This part closes the open side of a worm gearbox and carries one end of its slow output shaft. The customer's machine or torque arm bolts to its outer face. Distances run outward along the output axis from the middle of the wheel.

- Housing: joint face at 38 mm; bore 112 H8 from there inward to 27.5 mm; eight M6 threads, 10.5 mm deep, on a 124 mm circle, halfway between the M8 threads below.
- Ball bearing: 75 mm outside, from 28.5 to 44.5 mm, with a 0.5 mm shim behind it.
- Lip seal: 65 mm outside, 8 mm wide, pressed in to a stop at 46.5 mm.
- Machine: face at 53 mm, spigot 80 h8 to 56 mm, eight M8 threads 14 mm deep on a 95 mm circle.
- Loads: 5.2 kN across the bearing, 0.5 kN along it, 130 Nm through the outer face.
- Hot oil at 0.4 bar inside, dust outside; no leaks.
- 30,000 a year.

The bearing, the spigot and the housing bore must share one axis, so I want one piece with its seats turned. At 30,000 a year that means die-cast A380 with about 0.5 mm of stock on those faces. The bearing seat and the pilot are cut in one chucking.

The pilot is 111.92 mm, an easy fit in the 112 bore. It carries a groove 2.7 mm wide and 108.8 mm across for a 2 mm O-ring, which the 1.6 mm gap squeezes by 20%. The joint face then stays metal to metal, and the shim can set the end play.

Eight ears, 7 mm thick, take M6 x 16 screws with 9 mm in the thread. At 4 kN each they hold 8 x 4 kN x 0.12 x 0.062 m = 238 Nm by friction, 1.8 times the load. Their 4.4 mm heads end at 49.4 mm, below the mounting face.

The outer boss has a lobe round each M8 thread. Pockets cored from the inside, between the lobes, keep the walls even. The bearing presses on its seat with 5,200 / (75 x 16) = 4.3 MPa.

The part in CadQuery (millimetres):

```python
"""Side cover."""

import math
import cadquery as cq

DRAFT, STOCK, BLEND, LEAD_IN, EDGE_BREAK = 1.5, 0.5, 1.5, 0.7, 0.3
END = 72
JOINT = 38
JOINT_R = 59.5
FACE, SPIGOT_END, SPIGOT_D, STAR_R, LOBE_R, LOBE_BLEND = 53, 56, 80, 41.5, 7.5, 3.5
M8_CIRCLE, M8_DEPTH = 95, 14
COVER_TOP = 45
EAR_R = 7
COVER_CIRCLE = 124
COVER_START = 22.5
M6_CLEAR = 6.6
PILOT_D = 112
PILOT_END = 28.5
PILOT_PLAY = 0.08
O_RING_AT = 33.5
O_GROOVE_D = 108.8
O_GROOVE_W = 2.7
B6009 = (45, 75, 16, 54.6)
OUT_SEAL = (45, 65, 8)
HUB_SHOULDER, SHIM = 28.5, 0.5  # each shim is picked to take up its bearing's end play
SEAT_FLOOR = HUB_SHOULDER + B6009[2] + SHIM
OUT_SEAL_AT, SEAL_STOP_D = 46.5, 59  # the shoulder that each output seal is pressed against


def lean(depth, angle=DRAFT):
    return depth * math.tan(math.radians(angle))


def polar(r, angle):
    return r * math.cos(math.radians(angle)), r * math.sin(math.radians(angle))


def circle_of(d, count, start=0):
    return [polar(d / 2, start + k * 360 / count) for k in range(count)]


M8_HOLES = circle_of(M8_CIRCLE, 8)
COVER_SCREWS = circle_of(COVER_CIRCLE, 8, COVER_START)


def turned(profile):
    """A body of revolution about Z, from (radius, z) corners."""
    return cq.Workplane("XZ").polyline(profile).close().revolve(360, (0, 0, 0), (0, 1, 0))


def drafted(outline, plane, depth, edge=0, angle=DRAFT):
    """A boss or pocket that narrows away from its plane, with its far edge rounded."""
    body = cq.Workplane("XY").placeSketch(outline).extrude(depth, taper=angle)
    if edge:
        body = body.faces(">Z").edges().fillet(edge)
    return cq.Workplane(obj=body.val().moved(plane.location))


def window(u0, u1, v0, v1, r=2.5):
    return (
        cq.Sketch()
        .push([((u0 + u1) / 2, (v0 + v1) / 2)])
        .rect(abs(u1 - u0), abs(v1 - v0))
        .reset()
        .vertices()
        .fillet(r)
    )


def lobed(r, lobe_r, places, blend):
    def in_corner(v):
        x, y, _ = v.toTuple()
        return abs(math.hypot(x, y) - r) < 1e-4 and min(math.dist((x, y), p) for p in places) < lobe_r + 1e-4

    return (
        cq.Sketch()
        .circle(r)
        .push(places)
        .circle(lobe_r)
        .reset()
        .clean()
        .vertices()
        .filter(in_corner)
        .fillet(blend)
    )


def across_z(z, way):
    return cq.Plane(origin=(0, 0, z), xDir=(way, 0, 0), normal=(0, 0, way))


def disc(r):
    return cq.Sketch().circle(r)


def around(body, r, count, start=0):
    """Copies of a body, turned about Z at radius r."""
    shape = body.val()
    return cq.Workplane("XY").polarArray(r, start, 360, count).eachpoint(lambda loc: shape.moved(loc), True)


def core_pin(d, depth):
    """A cored hole that goes down from z = 0."""
    return drafted(disc(d / 2), across_z(0, -1), depth, 1, 2)


def tapped(d, pitch, depth):
    """A blind thread that goes down from z = 0, with its drilled end."""
    core, drilled = round(d - pitch + 0.01, 1) / 2, depth + 2 * pitch
    return turned([(0, 0), (0, -drilled - lean(core, 20)), (core, -drilled), (core, -depth), (d / 2, -depth), (d / 2, 0)])


def bored(d, mouth, floor):
    """A seat along Z, with a lead-in at its mouth."""
    return turned([(0, mouth), (d / 2 + LEAD_IN, mouth), (d / 2, mouth + math.copysign(LEAD_IN, floor - mouth)), (d / 2, floor), (0, floor)])


def output_boss(root):
    """The eight-lobed side face and its spigot, as cast, standing on z = root."""
    rise = FACE + STOCK - root
    star = lobed(STAR_R + lean(rise), LOBE_R + lean(rise), M8_HOLES, LOBE_BLEND)
    spigot = drafted(disc(SPIGOT_D / 2 + STOCK), across_z(FACE + STOCK, 1), SPIGOT_END - FACE - STOCK)
    return drafted(star, across_z(root, 1), rise).union(spigot)


def output_cores(mouth):
    """What the die leaves hollow in an output boss: bearing seat, seal seat and leads for the threads."""
    seat, stop, floor, ledge = B6009[1] / 2 - STOCK / 2, SEAL_STOP_D / 2, SEAT_FLOOR - STOCK, OUT_SEAL_AT + STOCK
    inner = turned([(0, mouth), (seat, mouth), (seat - lean(B6009[2]), floor), (stop, floor), (stop - lean(ledge - floor, 3), ledge), (0, ledge)])
    outer = drafted(disc(OUT_SEAL[1] / 2 - STOCK / 2), across_z(SPIGOT_END, -1), SPIGOT_END - ledge)
    savers = around(drafted(window(-1.2, 1.2, -5.5, 5.5, 1), across_z(floor, 1), 2, angle=8), seat - 2, 8)  # thin the wall behind each lobe
    return [inner, savers, outer] + [core_pin(6.3, 17.2).translate((*p, FACE + STOCK)) for p in M8_HOLES]


def output_cuts(mouth):
    """What is machined on an output boss: both seats, the face, the spigot and eight M8 threads."""
    spigot = SPIGOT_D / 2 - 0.01  # h8
    seats = [bored(B6009[1], mouth, SEAT_FLOOR), bored(OUT_SEAL[1], SPIGOT_END, OUT_SEAL_AT)]
    face = turned([(spigot, FACE), (JOINT_R, FACE), (JOINT_R, SPIGOT_END), (spigot - EDGE_BREAK, SPIGOT_END), (spigot, SPIGOT_END - EDGE_BREAK)])
    return [*seats, face] + [tapped(8, 1.25, M8_DEPTH).translate((*p, FACE)) for p in M8_HOLES]


def cover_casting():
    casting = drafted(lobed(JOINT_R, EAR_R, COVER_SCREWS, 4), across_z(JOINT - STOCK, 1), COVER_TOP - JOINT + STOCK, BLEND)
    casting = casting.union(output_boss(COVER_TOP))
    root = casting.faces("|Z").faces(">Z[1]").val().innerWires()[0]
    casting = casting.newObject(root.Edges()).fillet(BLEND)
    casting = casting.union(drafted(disc(PILOT_D / 2 + STOCK), across_z(JOINT - STOCK, -1), JOINT - PILOT_END))
    for core in output_cores(PILOT_END - STOCK):
        casting = casting.cut(core)
    pocket = drafted(window(-4.5, 4.5, -12, 12, 4), across_z(PILOT_END - STOCK, 1), 13, BLEND, 3)
    return casting.cut(around(pocket, 46.5, 8, COVER_START))


pilot, low, high = (PILOT_D - PILOT_PLAY) / 2, O_RING_AT - O_GROOVE_W / 2, O_RING_AT + O_GROOVE_W / 2
cover = cover_casting()
for tool in output_cuts(PILOT_END):
    cover = cover.cut(tool)
cover = cover.cut(
    turned([(0, 0), (END, 0), (END, JOINT), (pilot, JOINT), (pilot, high), (O_GROOVE_D / 2, high), (O_GROOVE_D / 2, low), (pilot, low),
            (pilot, PILOT_END + LEAD_IN), (pilot - LEAD_IN, PILOT_END), (0, PILOT_END)])
)
cover = cover.cut(cq.Workplane("XY").pushPoints(COVER_SCREWS).circle(M6_CLEAR / 2).extrude(SPIGOT_END))

result = cover
```
